Three of these, set in a ring, grip the 6.5 mm head of a grease nipple inside a push-on coupler; 30,000 are needed a year. Distances run inward from the coupler's mouth. The surrounding sleeve has a 45 degree cone, 8.4 mm in diameter at 0.8 and 11 mm at 2.1, then an 11 mm bore to 5.5. A ring piston presses the jaws toward the mouth with its face at 6, and can retreat 1.5 mm. A 6 mm sealing plunger works inside the ring from 3.5 inward. The head must push the jaws back, pass and be held, and the user must still be able to tilt the coupler off. At 517 bar the piston's 3.45 kN and the nipple's 1.46 kN drive the three into the cone together, in grit and grease.

The jaws touch the cone only between 8.4 and 9.2 mm diameter. The pressure there is 4,910 N / (π/4 × (9.2² − 8.4²)) = 444 MPa, with grit in between. So they are 42CrMo4 hardened to 50 HRC. The small profile is metal injection moulded, with an even 1.2 mm wall.

Each jaw spans 119 degrees, so three close almost to a full ring. The outside is 9.2 mm, which lets them spread by 0.9 mm each in the 11 mm bore. The lip then opens from 6.1 to 7.9 mm at mid-jaw and 7.2 mm at the jaw's edges, and the 6.5 mm head passes.

Both sides of the lip slope at 45 degrees: the front lets the head in, and the back lets a tilt pry the jaws open. The price is a hold of only 0.2 mm a side, which has to be proved on nipples under pressure. Behind the lip, the 6.8 mm inside clears both head and plunger.

The part in CadQuery (millimetres):

```python
"""Jaw. A 45 degree lead-in lets the nipple's head in; the lip closes behind it, and the three jaws meet as a ring.

Z runs inward from the jaw's front, which lies 0.4 mm inside the coupler's mouth.
"""

import math
import cadquery as cq

MOUTH_D = 8.4
CONE_FROM = 0.8
CONE_ANGLE = 45
JAW_SPAN = 119
JAW_D = 9.2
JAW_INSIDE_D = 6.8
JAW_LIP_D = 6.1
JAW_SET_BACK = 0.4
PISTON_FROM = 6
CONE_SLOPE = math.tan(math.radians(CONE_ANGLE))

lip, inside, length = JAW_LIP_D / 2, JAW_INSIDE_D / 2, PISTON_FROM - JAW_SET_BACK
nose, hook = MOUTH_D / 2 - (CONE_FROM - JAW_SET_BACK) * CONE_SLOPE, inside - lip
jaw = (
    cq.Workplane("XZ")
    .polyline([
        (inside, 0), (nose, 0), (JAW_D / 2, (JAW_D / 2 - nose) / CONE_SLOPE), (JAW_D / 2, length), (inside, length),
        (inside, 2 * hook + 0.6), (lip, hook + 0.6), (lip, hook),
    ])
    .close()
    .revolve(JAW_SPAN, (0, 0, 0), (0, 1, 0))
    .rotate((0, 0, 0), (0, 0, 1), -JAW_SPAN / 2)
)

result = jaw
```
